Crews change the drone's packs in the field, so the top of its rear body must lift off by hand. Datum: the hull's rim and the centre line, y rearward. The body is 192 mm wide at the rim, 156 mm at 49 up and 116 mm at the roof, 67 up. The cover continues those lines from y −52 to 246. Under it lie two packs, together 136 mm wide, from y −4 to 236, with straps that reach 55.4 up. An antenna with a 9 mm base rises through the roof at y 102 and stays on the craft. Lugs with receptacles for 6.35 mm quarter-turn studs, with 11 mm heads, stand behind the flanks: outer faces 87 off the centre, 9 up, at y 70 and 205. Ears of the deck, 61 mm wide with their tops 2 up, pass out to the arms through both flanks at y 138 and through the tail on the centre line. Our build chamber is 165 x 165 x 300 mm. We make 100 a year, for outdoor use.

A mould this size never pays at 100 a year, so I sinter the cover in PA12 and paint it. Lying flat it is 192 mm wide and misses the chamber. Turned 45 degrees about its length it fits a 160 mm square, and its 298 mm stand upright. That still misses: PA12 shrinks about 3% as it cools, so the cover has to be sintered 307 mm long, 7 mm more than our chamber's height. So I buy it in, sintered in a chamber at least 315 mm high. I'd rather do that than split it and have a seam over the packs.

The skin is 1.6 mm, with the long creases rounded to 6 mm. They stay sharp inside, which leaves 1.3 mm along the roof's edges. At each stud the flank thickens inward to a pad that bears on the lug. The head sits in a sunk well on 3 mm of nylon, in a 6.75 mm hole, and a recess behind, 0.8 mm deep, takes a washer meant to keep the stud captive. That leaves 2.2 mm there. The washer alone isn't enough: the stud is 10.5 mm long under its head, so it must be drawn back 7.5 mm to clear the lug before the cover lifts, and 0.8 mm further it is out of the washer. So a 40 mm cord ties each stud to the cover, through a 2 mm hole drilled in its wing and another in the flank, 12 mm behind the stud's axis. There the flank is plain skin, clear of the pad and the lug, with room for the knot.

The antenna's hole is 12 mm with a boss under it, so the cover lifts straight up past the base and a soft bush can close the gap. A recess 46 x 20 mm with a raised pad in each flank gives the fingers a grip.

CAD program (FreeCAD, mm):

```python
"""Battery cover. Heights count from the ground, with the hull's rim at z 427. The finished solid is turned 45 degrees about y, its length, which stands upright in a chamber at least 315 high."""

import FreeCAD as App
import Part
from FreeCAD import Vector

PRINT_PLAY, PRINT_HOLE = 0.3, 0.4  # between sintered pieces; a sintered hole over the barrel that goes through it
FRAME_Z = 385
BAY_H = 84
DECK_T = 2
WALL, SKIN, SEAM, SHELL_R = 2, 1.6, 0.3, 3
STEP_Y, TAIL_Y = -76, 246
LID_Y = -52
KEEL_Z = 291
ROOF_Z = 494
REAR_SEAM_Z = 427
FRONT_HALF, REAR_HALF, KEEL_HALF = 80, 96, 56
REAR_SECTION = [(KEEL_HALF, KEEL_Z), (FRONT_HALF, 321), (REAR_HALF, 352), (REAR_HALF, REAR_SEAM_Z), (78, 476), (58, ROOF_Z)]
TAIL_CORNER, TAIL_ROOF = 24, 14
LIP = 4
STUD_Z = 436
STUD_YS = (70, 205)
STUD_SEAT_X = 90
STUD_LUG_X = (80, 87)
STUD_D = 6.35
STUD_HEAD = (11, 6)
STUD_WASHER = (9.5, 0.5)
CORD_HOLE_D, CORD_HOLE_BACK = 2, 12  # for the cord that ties each stud to the cover; distance behind the stud's axis
VENT_W = 5
COVER_PORTS = [(80.5, -60, 469), (78.5, -38, 474), (92.5, -40, 436), (79, 57, 473)]
COVER_CREASE, CREASE_W, CREASE_DEEP = [(82.5, -64, 464), (86, -24, 453.5), (95, -18, 430)], 0.8, 0.4
COVER_PANEL, COVER_PANEL_SIZE, COVER_PANEL_DEEP = (82.5, 12, 464), (46, 20), 2.5
ANTENNA_Y = 102
ANTENNA_HOLE_D = 12
ANTENNA_BOSS_D = 18
ROOTS = {
    "side": dict(at=(REAR_HALF, 138), heading=0, flange=45),
    "tail": dict(at=(0, TAIL_Y), heading=90, flange=45),
}
ARMS = [("side", 1), ("tail", 1), ("side", -1)]
FLANGE_NOTCH = 14
X, Y, Z = Vector(1, 0, 0), Vector(0, 1, 0), Vector(0, 0, 1)
LID_NEST = App.Placement(Vector(), App.Rotation(Y, 45))  # the battery cover is built as it lies in the sintering chamber, across the diagonal
SIDES = (1, -1)
FAR = 700


def block(xs, ys, zs):
    return Part.makeBox(abs(xs[1] - xs[0]), abs(ys[1] - ys[0]), abs(zs[1] - zs[0]), Vector(min(xs), min(ys), min(zs)))


def both_sides(shape):
    return [shape, Part.Compound(shape.Solids).mirror(Vector(), X)]


def flank(kind, side):
    """Where an arm crosses the shell, +x out of it. A right-hand bracket is the left one turned over."""
    root = ROOTS[kind]
    turn = App.Placement(Vector(0, 0, FRAME_Z), App.Rotation(Y, 0 if side > 0 else 180))
    return turn * App.Placement(Vector(*root["at"], 0), App.Rotation(Z, root["heading"]))


def along(a, b, way):
    """The plane through two corners and along `way`, its x, with z facing out of the fuselage."""
    a, b = Vector(*a), Vector(*b)
    out = (b - a).cross(way).normalize()
    if out.dot(a - Vector(0, -100, FRAME_Z)) < 0:
        out = out * -1
    return App.Placement(a, App.Rotation(way, out.cross(way), out, "ZXY"))


REAR_SIDES = [along((s * a[0], 0, a[1]), (s * b[0], 0, b[1]), Y) for s in SIDES for a, b in zip(REAR_SECTION[3:], REAR_SECTION[4:])]
LEAN = REAR_SIDES[0]
TAIL_FACETS = [along((s * REAR_HALF, TAIL_Y - TAIL_CORNER, 0), (s * (REAR_HALF - TAIL_CORNER), TAIL_Y, 0), Z) for s in SIDES]
TAIL_FACETS.append(along((0, TAIL_Y - TAIL_ROOF, ROOF_Z), (0, TAIL_Y, ROOF_Z - TAIL_ROOF), X))


def trim(body, facets, inset=0.0):
    """Cut away what lies outside the facets, drawn in by `inset`."""
    for plane in facets:
        outside = Part.makeBox(2 * FAR, 2 * FAR, FAR, Vector(-FAR, -FAR, -inset))
        body = body.cut(outside.transformed(plane.toMatrix()))
    return body


def hull_form(inset):
    """The faceted body of the rear above the frame, drawn in by `inset`."""
    half = REAR_HALF - inset
    form = block((-half, half), (STEP_Y, TAIL_Y - inset), (FRAME_Z, ROOF_Z - inset))
    return trim(form, REAR_SIDES + TAIL_FACETS, inset)


def hull_skin():
    """That body with its creases softened, cut off at the cover's seams and hollowed to one wall."""
    start = LID_Y + SEAM
    section = REAR_SECTION + [(-x, z) for x, z in REAR_SECTION[::-1]]
    points = [Vector(x, start, z) for x, z in section]
    skin = Part.Face(Part.makePolygon(points + points[:1])).extrude(Y * (TAIL_Y - start))
    skin = skin.makeFillet(2 * SHELL_R, [e for e in skin.Edges if e.BoundBox.YLength > 1])
    skin = trim(skin, TAIL_FACETS)
    skin = skin.common(block((-FAR, FAR), (-FAR, FAR), (REAR_SEAM_Z + SEAM, FAR)))
    return skin.cut(hull_form(SKIN))


def slot(plane, a, b, width, depth, height=3):
    """Cutter for a round-ended slot in a facet."""
    a, b = [plane.inverse().multVec(Vector(*p)) for p in (a, b)]
    a.z = b.z = height
    end = (b - a).normalize() * (width / 2)
    side = Z.cross(end)
    outline = Part.Wire([
        Part.LineSegment(a - side, b - side).toShape(),
        Part.Arc(b - side, b + end, b + side).toShape(),
        Part.LineSegment(b + side, a + side).toShape(),
        Part.Arc(a + side, a - end, a - side).toShape(),
    ])
    return Part.Face(outline).extrude(Z * (-height - depth)).transformed(plane.toMatrix())


def rounded_block(size, r, zs, at=(0, 0)):
    """A block centred on `at`, with its upright edges rounded."""
    w, h = size
    body = block((at[0] - w / 2, at[0] + w / 2), (at[1] - h / 2, at[1] + h / 2), zs)
    return body.makeFillet(r, [e for e in body.Edges if e.BoundBox.ZLength > 0.1 and e.BoundBox.XLength < 0.1 and e.BoundBox.YLength < 0.1])


def root_openings():
    """Notches for the deck's ears and arm brackets that pass this shell."""
    notches = []
    for kind, side in ARMS:
        w, h = 2 * (ROOTS[kind]["flange"] - FLANGE_NOTCH), BAY_H + 2 * DECK_T + 1
        notch = Part.makeBox(4 * LIP, w, h, Vector(-2 * LIP, -w / 2, -h / 2))
        notches.append(notch.transformed(flank(kind, side).toMatrix()))
    return notches


def on_facet(plane, at):
    out = plane.Rotation.multVec(Z)
    return Vector(*at) - out * out.dot(Vector(*at) - plane.Base)


def cover_wells(form):
    """Sunk seats for the battery cover's studs, with room behind for their washers, and holes for the cords that keep them captive."""
    pads, holes = [], []
    for s in SIDES:
        for y in STUD_YS:
            pad = block((s * STUD_LUG_X[1], s * REAR_HALF), (y - 8, y + 8), (STUD_Z - 7.5, STUD_Z + 14))
            pads.append(pad.common(form))
            seat, lug = Vector(s * STUD_SEAT_X, y, STUD_Z), Vector(s * STUD_LUG_X[1], y, STUD_Z)
            holes += [
                Part.makeCylinder((STUD_HEAD[0] + 2 * PRINT_PLAY) / 2, 10, seat, X * s),
                Part.makeCylinder((STUD_D + PRINT_HOLE) / 2, 4, seat, X * -s),
                Part.makeCylinder((STUD_WASHER[0] + PRINT_HOLE) / 2, STUD_WASHER[1] + PRINT_PLAY, lug, X * s),
                Part.makeCylinder(CORD_HOLE_D / 2, 10, lug + Y * CORD_HOLE_BACK, X * s),
            ]
    return pads, holes


def cover_marks():
    """The ports and the crease in the leaning flanks."""
    marks = []
    for x, y, z in COVER_PORTS:
        marks += both_sides(slot(LEAN, (x, y - 2.5, z), (x, y + 2.5, z), VENT_W, 2 * WALL))
    for a, b in zip(COVER_CREASE, COVER_CREASE[1:]):
        marks += both_sides(slot(LEAN, a, b, CREASE_W, CREASE_DEEP))
    return marks


def battery_lid():
    """One lid over both packs, their straps and their plugs."""
    panel = App.Placement(on_facet(LEAN, COVER_PANEL), LEAN.Rotation).toMatrix()
    w, h = COVER_PANEL_SIZE
    form = hull_form(WALL / 2)

    backing = rounded_block((w + 2 * WALL, h + 2 * WALL), 2 + WALL, (-COVER_PANEL_DEEP - SKIN, 0))
    backing = backing.transformed(panel).common(form)

    recess = rounded_block((w, h), 2, (-COVER_PANEL_DEEP, 1))
    grip = rounded_block((w - 12, h - 11), 1, (-COVER_PANEL_DEEP - 1, -1), (-2, -2))
    recess = recess.cut(grip).transformed(panel)  # the grip pad that stands in it

    pads, holes = cover_wells(form)
    antenna_boss = Part.makeCylinder(ANTENNA_BOSS_D / 2, WALL, Vector(0, ANTENNA_Y, ROOF_Z - SKIN), -Z)
    antenna_hole = Part.makeCylinder(ANTENNA_HOLE_D / 2, 2 * WALL, Vector(0, ANTENNA_Y, ROOF_Z), -Z)

    cover = hull_skin()
    for piece in both_sides(backing) + pads + [antenna_boss]:
        cover = cover.fuse(piece)
    cover = cover.removeSplitter()
    for cutter in both_sides(recess) + holes + cover_marks() + root_openings() + [antenna_hole]:
        cover = cover.cut(cutter)
    return cover.removeSplitter()


result = battery_lid().transformed(LID_NEST.toMatrix())
Part.show(result)
```
